- Covers the optics and circuit board of a spinning range finder, and turns with them at 300 rpm.
- Datum: the axis of rotation; y is the direction of sight, z is above the floor.
- Stands on a turntable of 36 radius, at z = 81. Two posts at x = 0, y = ±30.5 end at z = 93, piloted for 2.2 mm screws with heads 4.2 × 1.8.
- Laser beam: from x = -17, straight ahead, barrel Ø6. Lens: Ø9 at x = 13, turned 2.8° toward the beam; it must also see near objects. Both at z = 90.3.
- Wires inside reach z = 94.
- A fixed roof above has its underside at z = 98.8; the deck opening around has a radius of 38.
- Stray light and hair should stay out. 100,000 a year.

Between wires at z = 94 and a fixed roof at 98.8 there is little height, so the hood is a thin cup: 1.6 mm walls, with its top at 97. That leaves 1.4 over the wires and 1.8 under the roof. It is round and as wide as the turntable, so nothing sticks out to catch hair as it spins. Black PC-ABS keeps stray light from the lens.

It has two windows. The laser's is 8 mm wide, for a narrow beam. The lens's is 12 wide and off centre: it opens 7 mm toward the laser and 5 away from it, because the spot on a near object appears on the laser's side. Both run down to the rim, so the mould opens straight, without slides.

The screws go in from above. Their heads sink 2.2 mm into two bosses, below the top face, and 1.8 mm of plastic remains between head and post.

The part in build123d (millimetres):

```python
"""Laser hood."""

from functools import cache
from build123d import *

DRAFT = 1.0
SMALL_CLEAR = 2.5
SIDES = (1, -1)  # front, rear
ROTOR_R = 36
ROTOR_FLOOR = 81
BEAM_Z = 90.3
HOOD_TOP = 97
DIODE_X = -17
LENS_X = 13
HOOD_SCREW_Y = 30.5


def disc(d, *places):
    with BuildSketch() as sketch:
        with Locations(*(place[:2] for place in places or [(0, 0)])):
            Circle(d / 2)
    return sketch.sketch


def poly(*corners):
    """A polygon; a third number rounds that corner."""
    with BuildSketch() as sketch:
        with BuildLine():
            Polyline([corner[:2] for corner in corners], close=True)
        make_face()
        for x, y, r in (corner for corner in corners if len(corner) > 2 and corner[2]):
            fillet(sketch.vertices().sort_by_distance((x, y, 0))[0], r)
    return sketch.sketch


def rect(x0, x1, y0, y1, r=0):
    return poly((x0, y0, r), (x1, y0, r), (x1, y1, r), (x0, y1, r))


def prism(sketch, z0, z1, taper=DRAFT, plane=Plane.XY, back=0):
    """The sketch, true at z0, extruded to z1 and narrowing on the way by taper; back carries it on behind z0."""
    way, solids = (1 if z1 > z0 else -1), []
    neutral = Plane(plane.origin + plane.z_dir * z0, z_dir=plane.z_dir * way)
    for face in sketch.faces():
        with BuildPart() as body:
            extrude(plane.offset(z0 - way * back) * face, abs(z1 - z0) + back, dir=neutral.z_dir)
            if taper:
                draft([f for f in body.faces() if abs(f.normal_at().dot(plane.z_dir)) < 0.5], neutral, taper)
        solids += body.solids()
    return solids


def pad(*args, **words):
    add(prism(*args, **words))


def pocket(*args, **words):
    add(prism(*args, **words), mode=Mode.SUBTRACT)


def cut(solids):
    add(solids, mode=Mode.SUBTRACT)


def hood_screws():
    return [(0, way * HOOD_SCREW_Y) for way in SIDES]


def hood_windows():
    return prism(rect(DIODE_X - 4, DIODE_X + 4, 24, 40) + rect(LENS_X - 7, LENS_X + 5, 24, 40), BEAM_Z + 4.3, ROTOR_FLOOR - 1, -DRAFT)


@cache
def make_laser_hood():
    with BuildPart() as room:
        pad(disc(2 * ROTOR_R - 3.2), ROTOR_FLOOR, HOOD_TOP - 1.6)
        pocket(disc(8.4, *hood_screws()), HOOD_TOP - 4, HOOD_TOP, 0)
    with BuildPart() as part:
        pad(disc(2 * ROTOR_R), ROTOR_FLOOR, HOOD_TOP)
        fillet(part.edges().group_by(Axis.Z)[-1], 1.2)
        cut(room.part)
        cut(hood_windows())
        pocket(disc(4.8, *hood_screws()), HOOD_TOP - 2.2, HOOD_TOP, 0)
        pocket(disc(SMALL_CLEAR, *hood_screws()), HOOD_TOP - 5, HOOD_TOP, 0)
    return part.part


result = make_laser_hood()
```
